This piece links a latch lever to the lid of a fume extractor and holds 50 N for months. Take x outward from the wall seat and z up from the lever's pivot: the hook turns on a 2.5 mm pin at x = 6.5, z = −9, between lever cheeks 21.3 apart and outside base lugs 17.2 wide, and must swing out through slits that lie between 17.2 and 21.3 across. On the lid it catches a groove 26 long whose outer edge is at x = 5.4, z = 24.7 and whose floor falls at 40° towards the skirt at x = 2.5; the lid can sink by 0.3 and must not free it. The groove lies in the top of a keeper 36 long and 6 high that stands out to x = 5.9. The shut lever reaches up to z = 5.9 and out to x = 11.3; its outer face stops the hook when that is swung out by 90°. Make 40,000 a year.

Long-held load and thin walls point to 30% glass-filled nylon, injection moulded. The lip is 1.6 thick, raked at 45° to suit the groove, and reaches 1.4 below the groove's edge. If the lid sinks by 0.3, 1.1 mm still holds.

From the lip the back curves out round the keeper and down to the lever. At its crown it lies about 8 mm outside the line of pull. The back alone, 24.5 × 1.6, would see 50 × 8/10.5 = 38 MPa; side walls stiffen it and lower that at the crown. But they end at z = 7, where the pull is still about 8 mm off and the ears stand only 0.9 proud of the back's inner face, which the pull stretches. Ribs that low raise the stress at their edges: back and ears together have a second moment of area of 13 mm⁴, with the ears' edges 1.6 from the neutral axis, so reckon with 50 × 8 × 1.6/13 = 49 MPa there. Damp nylon of this grade breaks at some 100 MPa in a short pull and bears less over months: load moulded hooks with 50 N and measure their creep before release.

Two ears 1.6 thick, 20.9 wide overall, run down to the pin between lever and base. Their 2.7 holes turn freely on it. The hook lies tilted in the mould so that the raked lip draws without a slide, and a side pin forms the hole in each ear. The side walls are 1.7 thick so that they run into the ears between z = 7 and 9. At 1.4 they would leave a slit only 0.2 wide beside each ear, and a blade of steel that thin would soon break.

The part in CadQuery (millimetres):

```python
"""Latch hook."""

import math
import cadquery as cq

RIB = 1.2
DRAFT = 1
BODY_H = 79
LATCH_W, LATCH_T = 24.5, 1.6
LATCH_IN = LATCH_W - 2 * LATCH_T - 0.4
HOOK_PIVOT = (6.5, -9)
PIN_FREE = 2.7
EYE_R = 3
LEVER_OUT = 11.3
HOOK_TIP, HOOK_LIP, HOOK_RAKE, HOOK_CHEEK = (3.4, 24.1), 2.6, 45, (6.6, 7)
HOOK_ARCS = [(2.5, 105), (30, 30), (60, 16)]  # (radius, angle) from the lip down the back
HOOK_EAR = [(2.6, -1.4), (4.5, 3.4), (5.7, 4.85), (6.5, 14), (6.7, 20), (2.8, 11.5), (2.6, 7.5), (-1.9, 2.2)]  # from its pin
HOOK_SEAM = HOOK_PIVOT[1] + LEVER_OUT - HOOK_PIVOT[0]  # meets the lever when the hook is swung out


def cheeks(width, thickness, root, tip):
    """Two upright walls of a latch piece, drafted from x = root to x = tip."""
    slope = abs(tip - root) * math.tan(math.radians(DRAFT))
    outer, inner = width / 2, width / 2 - thickness
    wall = (
        cq.Workplane("XY")
        .polyline([(root, inner), (root, outer), (tip, outer - slope), (tip, inner + slope)])
        .close()
        .extrude(BODY_H / 2, both=True)
    )
    return wall.mirror("XZ", union=True)


def hook_line():
    """The middle of the hook's lip and back, seen from the side."""
    heading = math.radians(HOOK_RAKE)
    x = HOOK_TIP[0] + HOOK_LIP * math.cos(heading)
    z = HOOK_TIP[1] + HOOK_LIP * math.sin(heading)
    line = cq.Workplane("XZ").moveTo(*HOOK_TIP).lineTo(x, z)
    for radius, angle in HOOK_ARCS:
        cx, cz = x + radius * math.sin(heading), z - radius * math.cos(heading)
        middle = heading - math.radians(angle) / 2
        heading -= math.radians(angle)
        x, z = cx - radius * math.sin(heading), cz + radius * math.cos(heading)
        line = line.threePointArc(
            (cx - radius * math.sin(middle), cz + radius * math.cos(middle)), (x, z)
        )
    return line


crown = hook_line().wire().val().BoundingBox().xmax

hook = (
    hook_line()
    .offset2D(LATCH_T / 2)
    .extrude(LATCH_W / 2, both=True)
    .edges("not |Y")
    .fillet(0.5)
    .cut(
        cq.Workplane("XY", origin=(0, 0, HOOK_SEAM))
        .rect(4 * LATCH_W, 4 * LATCH_W)
        .extrude(-BODY_H)
    )
)

sides = (
    hook_line()
    .lineTo(0, 0)
    .close()
    .extrude(LATCH_W, both=True)
    .intersect(
        cq.Workplane("XZ")
        .moveTo(*HOOK_CHEEK)
        .rect(LATCH_W, LATCH_W, centered=False)
        .extrude(LATCH_W, both=True)
    )
    .intersect(cheeks(LATCH_W - 0.4, RIB + 0.5, crown, 0))  # run into the ears, with no slit between
)

pivot = cq.Workplane("XZ", origin=(HOOK_PIVOT[0], 0, HOOK_PIVOT[1]))
ears = (
    pivot.circle(EYE_R)
    .extrude(LATCH_W, both=True)
    .union(
        cq.Workplane("XZ", origin=(HOOK_PIVOT[0], 0, HOOK_PIVOT[1]))
        .polyline(HOOK_EAR)
        .close()
        .extrude(LATCH_W, both=True)
    )
    .intersect(cheeks(LATCH_IN, LATCH_T, crown, 0))
)

pin = (
    cq.Workplane("XZ", origin=(HOOK_PIVOT[0], 0, HOOK_PIVOT[1]))
    .circle(PIN_FREE / 2)
    .extrude(LATCH_W, both=True)
)

result = hook.union(sides).union(ears).cut(pin)
```
